People will haul this pool robot in by its cable, and this part keeps the pull off the power connector. Allow 250 N, outward along the cable.

The datum is the centre of the cable plug's flat shoulder. The plug is 15 mm across. From the shoulder a 12 mm boot runs outward, level. Two upright posts on the motor box stand 5.7 mm outward of the datum and 13.5 mm to each side, with their tops level with the cable's axis. Near the top each is 7.2 mm across, with a 2.8 mm cored hole. Gussets run along the cable from both posts, starting 4.5 mm below their tops.

The part goes on from above with the cable already plugged in, and a shop must get it off with a screwdriver. It lives in chlorinated or salt water. We need 20,000 a year.

Since the cable is already in place, the part is a fork: its 12.2 mm mouth opens downward and drops over the boot. Its flat face then stands behind the shoulder. I make the body 11.6 mm long, centred on the posts, which puts its face 0.1 mm past the shoulder and so takes up most of the play on the posts.

About 36 mm² of the shoulder is covered, so 250 N gives 7 MPa. The pull goes into the posts through two sockets, 7.6 mm across and 4 mm deep, and not through the screws. Each post takes 125 N on 7.2 x 4 mm, or 4 MPa. The legs end 0.5 mm above the gussets. Two 3.5 mm thread-forming screws only hold the fork down.

Glass-filled PP is stiff and doesn't mind pool water. Mouth and sockets all open downward, so a plain two-part mould makes it, with 3 mm of wall over the boot.

CAD program (CadQuery, mm):

```python
"""Cable clamp. A fork that drops over the boot and presses on the plug's shoulder, so that the box's two gusseted posts take a pull on the cable off the power connector.
The origin is on the cable's axis, midway between the posts' tops and 5.7 outward of the plug's shoulder; x runs along the cable and z up."""

import cadquery as cq

WALL = 3  # over the boot
THIN = 2.5  # over the posts' tops, under the screw heads
DRAFT = 0.6
CLEAR = {2.9: 3.3, 3: 3.4, 3.5: 3.9, 4.2: 4.6, 5: 5.5}
BOSS = {2.9: 6.2, 3.5: 7.4, 4.2: 8.6}
BOOT_D = 12
CLAMP_Y = 13.5
CLAMP_W = 11.6
CLAMP_LEG = 4


def block(length, width, corner, z0, z1, draft=DRAFT):
    """A rounded block of that size at z0, narrowing toward z1."""
    outline = cq.Sketch().rect(length, width).vertices().fillet(corner)
    return cq.Workplane("XY", origin=(0, 0, z0)).placeSketch(outline).extrude(z1 - z0, taper=draft)


r = BOOT_D / 2 + 0.1
posts = [(0, -CLAMP_Y), (0, CLAMP_Y)]

flange = cq.Workplane("XY", origin=(0, 0, -CLAMP_LEG)).box(
    2 * CLAMP_W, 2 * CLAMP_Y + 2 * CLAMP_W, THIN + CLAMP_LEG, centered=(True, True, False)
)
boot = cq.Workplane("YZ").circle(r).extrude(2 * CLAMP_W, both=True)
mouth = (
    cq.Workplane("YZ")
    .polyline([(-r, 0), (-r - 0.6, -2 * r), (r + 0.6, -2 * r), (r, 0)])
    .close()
    .extrude(2 * CLAMP_W, both=True)
)
sockets = (
    cq.Workplane("XY", origin=(0, 0, -CLAMP_LEG))
    .pushPoints(posts)
    .circle((BOSS[3.5] + 0.2) / 2)
    .extrude(CLAMP_LEG, taper=1.5)
)
screws = cq.Workplane("XY").pushPoints(posts).circle(CLEAR[3.5] / 2).extrude(THIN)

clamp = (
    cq.Workplane("YZ")
    .circle(r + WALL)
    .extrude(CLAMP_W, both=True)
    .union(flange)
    .cut(boot)
    .cut(mouth)
    .intersect(block(CLAMP_W, 2 * CLAMP_Y + CLAMP_W, 5, -CLAMP_LEG, r + 2 * WALL))
    .cut(sockets)
    .cut(screws)
)

result = clamp
```
